- Front end of a 1 kW servo motor: bolts it to the machine and carries the front bearing and shaft seal.
- Datum: mounting face, rearward positive; angles from horizontal, anticlockwise seen from the rear.
- Machine: 100 mm square face, 95 h7 pilot 5 mm high, four M8 bolts on 115 mm at 45°.
- Housing tube: end face at +14; bore 93 H7, 6.5 deep; four M5 threads on 106.5 mm from 31.5°; 3 mm dowel on 104 mm at 58.5°, standing out 4 mm; O-ring 90 × 1.5 between them.
- Bearing 25 × 52 × 15 from +3 to +18, clamped from behind by a plate with three M4 screws on 61 mm at 90, 210 and 330°.
- Lip seal 25 × 40 × 7 from −7 to 0.
- Loads: 637 N across the bearing, 248 N forward, 9.54 N m.
- IP65, oil splash. 20,000 a year.

One piece has to line up pilot, bearing and tube while sealing out oil. At this volume I die-cast it in A380 and turn the fits from both sides.

The bearing seat stops at 17.8 mm, so the outer ring stands 0.2 mm proud and the plate clamps the ring, not the hub. A 36 mm throat leaves a shoulder that takes the forward thrust.

The M5 heads sit in open notches, seated 6 mm behind the mounting face. A 5 mm head then stays 1 mm below that face, with 8 mm of metal clamped. The spigot's groove leaves the 1.5 mm cord 1.15 mm, a 23% squeeze.

Between hub and spigot the casting is cored out; six ribs, 2.4 mm at their edge, tie the two together. The M4 bosses are also cored from the front, but 3.3 mm of metal remains between the blind holes, so no oil passes. The 9 mm bolt holes are cast to size.

The part in CadQuery (millimetres):

```python
"""Front shield."""

from math import cos, radians, sin, tan
import cadquery as cq

TUBE_FRONT = 14
FRAME = 100
FRAME_CORNER = 8
FLANGE = 11.5
PILOT_D, PILOT_H = 95, 5
PILOT_TURNED = PILOT_D - 0.02
PILOT_RIM_D = 88
BOLT_CIRCLE, BOLT_HOLE = 115, 9
BOLT_ANGLES = (45, 135, 225, 315)
PAD_WIDTH, PAD_CORNER = 66, 4
WAIST_D, WAIST_FILLET = 99, 2
TIE_CIRCLE = 106.5
TIE_ANGLES = (31.5, 121.5, 211.5, 301.5)
TIE_NOTCH = 10
TIE_SEAT_FRONT = 6
DOWEL_D = 3
DOWEL_CIRCLE = 104
DOWEL_ANGLE = 58.5
DOWEL_HOLE = DOWEL_D + 0.1
DOWEL_HOLE_DEPTH = 5
SPIGOT_BORE = 93
SPIGOT_H, SPIGOT_PLAY, SPIGOT_ROOM_D = 6, 0.02, 88.2
RING_GROOVE_W = 2
RING_GROOVE_DEPTH = 1.15
RING_GROOVE_AT = 2
DRAFT, CORE_DRAFT = 1, 2
STOCK = 0.5  # left on castings for machining
LEAD_IN = 0.5
TAP_DRILL = {3: 2.5, 4: 3.3, 5: 4.2, 6: 5}
CLEARANCE = {3: 3.4, 4: 4.5, 5: 5.5}
SEAL_BOSS_D, SEAL_BOSS_H = 48, 7
SEAL = (25, 40, 7)  # DIN 3760 lip seal
FACE_RING_D, FACE_RECESS_D, FACE_RECESS = 62, 77, 1.2
FRONT_BEARING = (25, 52, 15)  # 6205
FRONT_BEARING_AT = 3
FRONT_BEARING_END = FRONT_BEARING_AT + FRONT_BEARING[2]
FRONT_HUB_END = FRONT_BEARING_END - 0.2  # the outer ring stands proud, so that the retainer clamps it
FRONT_HUB_D, FRONT_THROAT_D = 59, 36
FRONT_RIBS, RIB = 6, 2.4
EAR_CORES = [(DOWEL_D - 0.2, DOWEL_CIRCLE, DOWEL_ANGLE), *[(3.2, 98.6, angle) for angle in (22, 52.5, 66)]]  # diameter, circle, angle
EAR_CORE_DEPTH = 9
RETAINER_CIRCLE, RETAINER_ANGLES = 61, (90, 210, 330)
RETAINER_BOSS_D, RETAINER_THREAD, RETAINER_DRILL, RETAINER_CORE = 9, 10, 11.5, 8
FACE_HOLE_D = 3.6


def lean(depth, angle=DRAFT):
    return depth * tan(radians(angle))


def polar(radius, angle):
    return radius * cos(radians(angle)), radius * sin(radians(angle))


def on_circle(diameter, angles, z=0):
    return [(*polar(diameter / 2, a), z) for a in angles]


def revolved(*points):
    """The outline revolved about Z, through points (r, z) or (r, z, corner radius)."""
    outline = [p[:2] for p in points]
    section = cq.Sketch().polygon([*outline, outline[0]])
    for r, z, radius in (p for p in points if len(p) == 3):
        section = section.reset().vertices(cq.selectors.NearestToPointSelector((r, z, 0))).fillet(radius)
    return cq.Workplane("XZ").placeSketch(section.reset()).revolve(360, (0, 0, 0), (0, 1, 0))


def cones(points, bottom_radius, top_radius, height):
    """Upright cones that stand on the points."""
    cone = cq.Solid.makeCone(bottom_radius, top_radius, height)
    return cq.Workplane("XY").pushPoints(points).eachpoint(lambda place: cone.moved(place))


def rounded_rectangle(length, width, corner):
    return cq.Sketch().rect(length, width).vertices().fillet(corner).reset()


def housing_outline(inset=0):
    """Four pads on a round waist; the corners stay free for the mounting bolts."""
    length, width = FRAME - 2 * inset, PAD_WIDTH - 2 * inset
    waist_corners = cq.selectors.BoxSelector((-40, -40, -1), (40, 40, 1))
    return (
        cq.Sketch()
        .rect(length, width)
        .rect(width, length)
        .circle(WAIST_D / 2 - inset)
        .clean()
        .reset()
        .vertices(">X or <X or >Y or <Y")
        .fillet(PAD_CORNER - inset)
        .reset()
        .vertices(waist_corners)
        .fillet(WAIST_FILLET + inset)
        .reset()
    )


def spigot_profile(face):
    """From a shield's joint face over its O-ring groove to the tip of the spigot."""
    r, root = (SPIGOT_BORE - SPIGOT_PLAY) / 2, SPIGOT_BORE / 2 - RING_GROOVE_DEPTH
    steps = [(r, 0), (r, RING_GROOVE_AT), (root, RING_GROOVE_AT), (root, RING_GROOVE_AT + RING_GROOVE_W),
             (r, RING_GROOVE_AT + RING_GROOVE_W), (r, SPIGOT_H - LEAD_IN), (r - LEAD_IN, SPIGOT_H)]
    return [(radius, face + z) for radius, z in steps]


def tie_notch():
    """Room for the head of a housing screw, open to the outside."""
    x, y = polar(TIE_CIRCLE / 2, TIE_ANGLES[0])
    height = TIE_SEAT_FRONT + STOCK
    grown = lean(height, CORE_DRAFT)
    return (
        cq.Workplane("XY", origin=(x + TIE_NOTCH / 2, y, -STOCK))
        .placeSketch(rounded_rectangle(2 * TIE_NOTCH + 2 * grown, TIE_NOTCH + 2 * grown, TIE_NOTCH / 2 - 0.1 + grown))
        .extrude(height, taper=CORE_DRAFT)
    )


def front_shield_casting():
    spigot_end, hub_end = TUBE_FRONT + SPIGOT_H + STOCK, FRONT_HUB_END + STOCK
    face, floor = -PILOT_H + 0.3, -PILOT_H + 0.3 + FACE_RECESS
    # Flange, and the neck that meets the tube
    casting = (
        cq.Workplane("XY", origin=(0, 0, -STOCK))
        .placeSketch(rounded_rectangle(FRAME, FRAME, FRAME_CORNER))
        .extrude(FLANGE + STOCK, taper=DRAFT)
    )
    neck = TUBE_FRONT - FLANGE + STOCK
    casting = casting.union(
        cq.Workplane("XY", origin=(0, 0, FLANGE))
        .placeSketch(housing_outline(0.3), housing_outline(0.3 + lean(neck)).moved(cq.Location(cq.Vector(0, 0, neck))))
        .loft(ruled=True)
    )
    # Pilot with its stepped face and seal boss; spigot
    casting = casting.union(revolved(
        (0, -SEAL_BOSS_H), (SEAL_BOSS_D / 2, -SEAL_BOSS_H, 1), (SEAL_BOSS_D / 2 + 1.5, face, 1),
        (FACE_RING_D / 2 - 0.5, face), (FACE_RING_D / 2 + 0.5, floor), (FACE_RECESS_D / 2 - 0.5, floor), (FACE_RECESS_D / 2 + 0.5, face),
        (PILOT_RIM_D / 2 - 0.3, face), (PILOT_RIM_D / 2 + 0.5, -PILOT_H - STOCK), (PILOT_D / 2 + STOCK - 0.2, -PILOT_H - STOCK),
        (PILOT_D / 2 + STOCK, -STOCK), (SPIGOT_BORE / 2 + STOCK, -STOCK), (SPIGOT_BORE / 2 + STOCK, TUBE_FRONT + STOCK),
        (SPIGOT_BORE / 2 + STOCK - 0.2, spigot_end), (FRONT_HUB_D / 2 + 5, spigot_end), (FRONT_HUB_D / 2 + 5, hub_end), (0, hub_end)))
    # Cored room between bearing hub and spigot
    casting = casting.cut(revolved(
        (FRONT_HUB_D / 2 - lean(2, CORE_DRAFT), spigot_end), (FRONT_HUB_D / 2 + lean(hub_end, CORE_DRAFT), 0, 1.5),
        (SPIGOT_ROOM_D / 2 - lean(spigot_end, CORE_DRAFT), 0, 1.5), (SPIGOT_ROOM_D / 2, spigot_end)))
    # Ribs, and bosses for the retainer's screws
    grown = lean(FLANGE + 0.4, CORE_DRAFT)
    casting = casting.union(
        cq.Workplane("XY", origin=(0, 0, -0.4))
        .polarArray((FRONT_HUB_D + SPIGOT_ROOM_D) / 4, RETAINER_ANGLES[0], 360, FRONT_RIBS)
        .rect((SPIGOT_ROOM_D - FRONT_HUB_D) / 2 + 2 + 2 * grown, RIB + 2 * grown)
        .extrude(FLANGE + 0.4, taper=CORE_DRAFT)
    )
    casting = casting.union(cones(
        on_circle(RETAINER_CIRCLE, RETAINER_ANGLES, -0.4),
        RETAINER_BOSS_D / 2 + lean(hub_end + 0.4, CORE_DRAFT), RETAINER_BOSS_D / 2, hub_end + 0.4))
    # Cored bores for seal and bearing
    seal, bearing, throat = SEAL[1] / 2 - STOCK, FRONT_BEARING[1] / 2 - STOCK, FRONT_THROAT_D / 2 - STOCK
    casting = casting.cut(revolved(
        (0, -SEAL_BOSS_H), (seal + 0.2, -SEAL_BOSS_H), (seal - 0.1, -STOCK, 0.8), (throat, -STOCK), (throat + 0.1, FRONT_BEARING_AT + STOCK),
        (bearing - 0.3, FRONT_BEARING_AT + STOCK, 0.8), (bearing + 0.25, hub_end), (0, hub_end)))
    # Cored screw holes, and blind ones that thin the ears
    casting = casting.cut(cones(
        on_circle(TIE_CIRCLE, TIE_ANGLES, TIE_SEAT_FRONT),
        CLEARANCE[5] / 2 - 0.6, CLEARANCE[5] / 2 - 0.2, TUBE_FRONT + STOCK - TIE_SEAT_FRONT))
    for core, circle, angle in EAR_CORES:
        casting = casting.cut(cones(
            on_circle(circle, [angle + turn for turn in (0, 90, 180, 270)], TUBE_FRONT + STOCK - EAR_CORE_DEPTH),
            core / 2 - lean(EAR_CORE_DEPTH, CORE_DRAFT), core / 2, EAR_CORE_DEPTH))
    # The three holes in the face, and leads for the screws behind them; a wall between keeps the motor sealed
    narrowing = lean(RETAINER_CORE, CORE_DRAFT)
    lead = (TAP_DRILL[4] - 0.2) / 2
    casting = casting.cut(cones(
        on_circle(RETAINER_CIRCLE, RETAINER_ANGLES, -PILOT_H), FACE_HOLE_D / 2, FACE_HOLE_D / 2 - narrowing, RETAINER_CORE))
    casting = casting.cut(cones(
        on_circle(RETAINER_CIRCLE, RETAINER_ANGLES, hub_end - RETAINER_CORE), lead - narrowing, lead, RETAINER_CORE))
    # Bolt holes cast to size, and notches for the housing screws
    casting = casting.cut(cones(
        on_circle(BOLT_CIRCLE, BOLT_ANGLES, -STOCK),
        BOLT_HOLE / 2, BOLT_HOLE / 2 + lean(FLANGE + STOCK, CORE_DRAFT), FLANGE + STOCK))
    notch = tie_notch()
    for turn in (0, 90, 180, 270):
        casting = casting.cut(notch.rotate((0, 0, 0), (0, 0, 1), turn))
    return casting


seal, bearing, throat, pilot = SEAL[1] / 2, FRONT_BEARING[1] / 2, FRONT_THROAT_D / 2, PILOT_TURNED / 2
shield = front_shield_casting()
# Mounting face and pilot
shield = shield.cut(revolved(
    (FRAME, 0), (pilot, 0), (pilot, LEAD_IN - PILOT_H), (pilot - LEAD_IN, -PILOT_H), (PILOT_RIM_D / 2 - 1, -PILOT_H),
    (PILOT_RIM_D / 2 - 1, -SEAL_BOSS_H), (FRAME, -SEAL_BOSS_H)))
# Joint face, spigot and hub face
shield = shield.cut(revolved(
    (FRAME, TUBE_FRONT), *spigot_profile(TUBE_FRONT), (SPIGOT_ROOM_D / 2 - 2, TUBE_FRONT + SPIGOT_H),
    (SPIGOT_ROOM_D / 2 - 2, FRONT_HUB_END), (0, FRONT_HUB_END), (0, 30), (FRAME, 30)))
# Seats for the lip seal and the bearing
shield = shield.cut(revolved(
    (0, -SEAL_BOSS_H), (seal + LEAD_IN, -SEAL_BOSS_H), (seal, LEAD_IN - SEAL_BOSS_H), (seal, 0), (throat, 0), (throat, FRONT_BEARING_AT),
    (bearing, FRONT_BEARING_AT), (bearing, FRONT_HUB_END - LEAD_IN), (bearing + LEAD_IN, FRONT_HUB_END), (0, FRONT_HUB_END)))
shield = shield.cut(
    cq.Workplane("XY")
    .pushPoints(on_circle(TIE_CIRCLE, TIE_ANGLES))
    .circle(CLEARANCE[5] / 2)
    .extrude(TUBE_FRONT + 1, both=True)
)
# Tapped holes for the retainer
for diameter, depth in ((4, RETAINER_THREAD), (TAP_DRILL[4], RETAINER_DRILL)):
    shield = shield.cut(
        cq.Workplane("XY", origin=(0, 0, FRONT_HUB_END))
        .pushPoints(on_circle(RETAINER_CIRCLE, RETAINER_ANGLES))
        .circle(diameter / 2)
        .extrude(-depth)
    )
shield = shield.cut(
    cq.Workplane("XY", origin=(0, 0, TUBE_FRONT))
    .pushPoints(on_circle(DOWEL_CIRCLE, [DOWEL_ANGLE]))
    .circle(DOWEL_HOLE / 2)
    .extrude(-DOWEL_HOLE_DEPTH)
)

result = shield
```
